Dry box for a pool cleaner's electrics, under 0.27 bar of chlorinated water; 30,000 a year. Datum: lid joint, z 0, centre.

- Lid screws: (±78, 0), (±73, ±55), (±24, ±60). Gasket: 1.8 × 2.4 cord on a 144.6 × 108.6 line, R10.8, squeezed to 1.8.
- Hangs under a plate at z −4.5 with a 153.4 × 117.4 opening, notched Ø8.2 round each lid screw; screws at (±80, ±26).
- Two motors, Ø35.8 × 57, enter from the ends, axis z −30, faces y ±62. Their caps have Ø39 spigots, 39 × 2 O-rings, and screws at radius 28.5, at 30°, 150° and 270°.
- Pack: three Ø19 cells in a triangle, 70 long, x 47.5, top z −2; keep it cool.
- Board 44 × 76 at (−45, −11), underside z −17, holes ±18.5, ±34.5.
- Gland M8 at (−56, 39); M3 probes at (−36, 34) and (−36, 45).
- Soft foam at z −61 may be dented 1 mm.

Seals decide the material: PBT with 30% glass creeps little, takes up hardly any water and holds screws well. The walls are 3 mm. The widest flat bay is about 48 mm across, so the pressure gives 0.5 × 0.027 × (48 / 3)² = 3.5 MPa.

The case follows its contents. A round trough holds the motors, and a triangular well lets the pool cool the cells on two sides. A wall between the two keeps the motors' heat off the pack. The board stands on four bosses in the other bay.

At each end the O-ring sits in a 42.2 mm seat. That leaves 1.6 mm for a 2 mm cord, a squeeze of 20%. The lid's groove is 2.8 × 1.8 mm, in a flange 4 mm wide with lobes for the screws outside the seal. Ears under the plate carry the case.

The inside draws upward, and a slide at each end forms the motor's bore. The lowest cap-screw boss presses about 0.8 mm into the foam.

The model, in CadQuery:

```python
"""Pod case. The lid joint, the brief's z 0, is at z = 140 here."""

import math
import cadquery as cq

DRAFT, LEAST_DRAFT = math.tan(math.radians(0.7)), math.tan(math.radians(0.52))
BOSS_D, CLEAR_D = 6.4, 3.2  # for 2.9 screws
HARD_PILOT_D = 2.45  # for 2.9 screws in the glass-filled pod
SMALL_BOSS_D = 4.8
SMALL_PILOT_D = 1.85
DOWN = (0, 0, -1)
PLATE_Z, PLATE = 138, 2.5  # top and thickness of the plate under which the case hangs
PLATE_UNDER = PLATE_Z - PLATE
AXIS_Z = 110
POD_X, POD_Y, POD_R, POD_WALL, POD_FLOOR, POD_TOP, POD_FLANGE = 72, 54, 10.5, 3, 115, 140, 4
LID_PILOT = 7
LID_SCREWS = [(sx * 78, 0) for sx in (1, -1)] + [(sx * x, sy * y) for x, y in ((73, 55), (24, 60)) for sx in (1, -1) for sy in (1, -1)]
POD_HANGERS = [(x, y) for x in (-80, 80) for y in (-26, 26)]
GROOVE = (2.8, 1.8)
TUBE_D, TUBE_BORE, MOTOR_Y = 47.2, 39.2, 62
CAP_RING = (39, 2)
CAP_SCREW_R = 28.5
CAP_SCREW_ANGLES = (30, 150, 270)
CELL_D, PACK_L, PACK_X, PACK_TOP = 19, 70, 47.5, POD_TOP - 2  # three sleeved 18650 cells in a triangle, in a well that the water cools
PARTITION_X, PARTITION_TOP = 23, 134  # wall between motors and cells
MAIN_AT = (-45, -11, 123)
MAIN_HOLES = [(x, y) for x in (-18.5, 18.5) for y in (-34.5, 34.5)]
GLAND_AT, GLAND_D = (-56, 39), 8
PROBES = [(-36, 34), (-36, 45)]


def post(at, d, length, way, draft=DRAFT):
    """A round post, d across at its start, that widens along way."""
    return cq.Workplane(obj=cq.Solid.makeCone(d / 2, d / 2 + length * draft, length, cq.Vector(*at), cq.Vector(*way)))


def ends(shape):
    return shape.union(shape.rotate((0, 0, 0), (0, 0, 1), 180))


def oblong(x, y, radius=0, at=(0, 0)):
    """The corners of a rectangle that reaches x and y from its middle."""
    return [(at[0] + sx * x, at[1] + sy * y, radius) for sx, sy in ((1, -1), (1, 1), (-1, 1), (-1, -1))]


def outline(corners, place, grow=0.0):
    """A closed convex wire through corners (u, v, radius), anticlockwise, grown outward; place(u, v) sets it in space."""
    bends = []
    for before, (u, v, radius), after in zip(corners[-1:] + corners[:-1], corners, corners[1:] + corners[:1]):
        come = cq.Vector(u - before[0], v - before[1], 0).normalized()
        go = cq.Vector(after[0] - u, after[1] - v, 0).normalized()
        turn = come.getAngle(go)
        out = cq.Vector(come.y + go.y, -come.x - go.x, 0).normalized()
        corner = cq.Vector(u, v, 0) + out * (grow / math.cos(turn / 2))
        r = radius + grow if radius else 0
        leg, rise = r * math.tan(turn / 2), r / math.cos(turn / 2) - r
        bend = [corner - come * leg, corner - out * rise, corner + go * leg] if r else [corner]
        bends.append([cq.Vector(*place(p.x, p.y)) for p in bend])
    edges = []
    for bend, following in zip(bends, bends[1:] + bends[:1]):
        if len(bend) == 3:
            edges.append(cq.Edge.makeThreePointArc(*bend))
        edges.append(cq.Edge.makeLine(bend[-1], following[0]))
    return cq.Wire.assembleEdges(edges)


def level(axis, at):
    """Sets (u, v) on the plane square to that axis: (x, z) for y, (x, y) for z."""
    return {"y": lambda u, v: (u, at, v), "z": lambda u, v: (u, v, at)}[axis]


def prism(corners, axis, start, end, grow=0.0, draft=0.0):
    """An outline drawn along an axis; with draft it widens from start to end."""
    first = outline(corners, level(axis, start), grow)
    if draft:
        last = outline(corners, level(axis, end), grow + draft * abs(end - start))
        solid = cq.Solid.makeLoft([first, last], True)
    else:
        solid = cq.Solid.extrudeLinear(cq.Face.makeFromWires(first), cq.Vector(*level(axis, end - start)(0, 0)))
    return cq.Workplane(obj=solid)


def pilot(at, length, way, d):
    """The hole for a thread-forming screw, from its mouth inward."""
    return post(at, d + 0.08, length, way, -LEAST_DRAFT)


CAP_SCREWS = [(CAP_SCREW_R * math.cos(math.radians(a)), CAP_SCREW_R * math.sin(math.radians(a))) for a in CAP_SCREW_ANGLES]
POD = oblong(POD_X, POD_Y, POD_R)


def pack_outline(x, top):
    """The corners of a triangle, point down, that is rounded to the three cells."""
    r = CELL_D / 2
    half = r * (1 + math.sqrt(3))
    return [(x, top - half * math.sqrt(3), r), (x + half, top, r), (x - half, top, r)]


def pod_room(grow):
    """The pod's hollow: a bay to each side of the motors' trough, and in the right one the pack's well."""
    r = TUBE_D / 2 - POD_WALL + grow
    bays = prism(POD, "z", POD_TOP + grow / 2, POD_FLOOR + POD_WALL - grow, grow - POD_WALL, -LEAST_DRAFT)
    trough = prism(
        [(r, AXIS_Z - r, r - 0.1), (r + 0.1, POD_FLOOR + 4, 0), (-r - 0.1, POD_FLOOR + 4, 0), (-r, AXIS_Z - r, r - 0.1)],
        "y", -POD_Y + POD_WALL + 0.3 - grow, POD_Y - POD_WALL - 0.3 + grow,
    )
    well = prism(pack_outline(PACK_X, PACK_TOP), "y", -PACK_L, PACK_L, grow).intersect(
        prism(oblong(40, PACK_L / 2 + 0.5, 0, (PACK_X, 0)), "z", 90, POD_FLOOR + POD_WALL + 1 - grow, grow, LEAST_DRAFT)
    )
    return bays.union(trough).union(well)


def motor_bore():
    """At the +y end: the motor's bore and the seat of the cap's O-ring."""
    seat = TUBE_BORE / 2 + 0.75 * CAP_RING[1]
    return (
        cq.Workplane("XY", origin=(0, 0, AXIS_Z))
        .polyline([
            (0, POD_Y - 4), (TUBE_BORE / 2, POD_Y - 4), (TUBE_BORE / 2 + 0.1, MOTOR_Y - 3), (seat, MOTOR_Y - 3),
            (seat, MOTOR_Y - 0.5), (seat + 0.3, MOTOR_Y), (0, MOTOR_Y),
        ])
        .close()
        .revolve(360, (0, 0, 0), (0, 1, 0))
    )


def lid_lobe(x, y, z, height):
    """For one of the lid's screws, webbed to the wall."""
    wall_x, wall_y = max(min(x, POD_X - 5), 5 - POD_X), max(min(y, POD_Y - 5), 5 - POD_Y)
    length = math.hypot(x - wall_x, y - wall_y) + BOSS_D
    angle = math.degrees(math.atan2(y - wall_y, x - wall_x))
    return cq.Workplane("XY", origin=((x + wall_x) / 2, (y + wall_y) / 2, z)).slot2D(length, BOSS_D, angle).extrude(height)


def seal_ring(width, z0, z1):
    return prism(POD, "z", z0, z1, 0.3 + width / 2).cut(prism(POD, "z", z0, z1, 0.3 - width / 2))


def make_pod_case():
    floor = POD_FLOOR + POD_WALL
    below_lid = cq.Workplane("XY", origin=(0, 0, 70)).box(180, 140, POD_TOP - 70, centered=(True, True, False))
    case = pod_room(POD_WALL).intersect(below_lid)
    case = case.union(prism(POD, "z", PLATE_UNDER - 0.7, POD_TOP, POD_FLANGE))
    for x, y in LID_SCREWS:
        case = case.union(lid_lobe(x, y, POD_TOP - LID_PILOT - 1.2, LID_PILOT + 1.2))
    ears = (
        cq.Workplane("XY", origin=(0, 0, PLATE_UNDER - POD_WALL))
        .pushPoints([(math.copysign(POD_X + 3, x), y) for x, y in POD_HANGERS])
        .rect(19, 9)
        .extrude(POD_WALL)
        .edges("|Z")
        .fillet(2)
    )
    case = case.union(ears)
    case = case.union(ends(post((0, MOTOR_Y, AXIS_Z), TUBE_D - 0.4, MOTOR_Y - POD_Y + 2, (0, -1, 0))))
    for x, z in CAP_SCREWS:
        case = case.union(ends(post((x, MOTOR_Y, AXIS_Z + z), BOSS_D, MOTOR_Y - POD_Y + (1.5 if z > 0 else 1), (0, -1, 0))))
    case = case.union(ends(prism(oblong(1.3, 2, 0, (0, AXIS_Z - TUBE_D / 2 - 0.8)), "y", POD_Y - 1, MOTOR_Y)))
    case = case.cut(pod_room(0)).cut(seal_ring(GROOVE[0], POD_TOP - GROOVE[1], POD_TOP))
    case = case.cut(ends(motor_bore()))
    for x, z in CAP_SCREWS:
        case = case.cut(ends(pilot((x, MOTOR_Y, AXIS_Z + z), 9.2, (0, -1, 0), HARD_PILOT_D)))

    # bosses of the main board, and the wall between motors and cells
    bosses = [(MAIN_AT[0] + x, MAIN_AT[1] + y, MAIN_AT[2]) for x, y in MAIN_HOLES]
    for at in bosses:
        case = case.union(post(at, SMALL_BOSS_D, MAIN_AT[2] - floor + 1, DOWN))
    for at in bosses:
        case = case.cut(pilot(at, 5.7, DOWN, SMALL_PILOT_D))
    case = case.union(prism(oblong(0.8, POD_Y - 2.2, 0, (PARTITION_X, 0)), "z", PARTITION_TOP, floor - 1, 0, DRAFT))

    for x, y in LID_SCREWS:
        case = case.cut(pilot((x, y, POD_TOP), LID_PILOT, DOWN, HARD_PILOT_D))
    hanger_holes = (
        cq.Workplane("XY", origin=(0, 0, PLATE_UNDER))
        .pushPoints(POD_HANGERS)
        .circle(CLEAR_D / 2)
        .extrude(-POD_WALL)
    )
    floor_holes = (
        cq.Workplane("XY", origin=(0, 0, POD_FLOOR - 1))
        .pushPoints([GLAND_AT])
        .circle((GLAND_D + 0.2) / 2)
        .pushPoints(PROBES)
        .circle(CLEAR_D / 2)
        .extrude(POD_WALL + 2)
    )
    return case.cut(hanger_holes).cut(floor_holes)


result = make_pod_case()
```
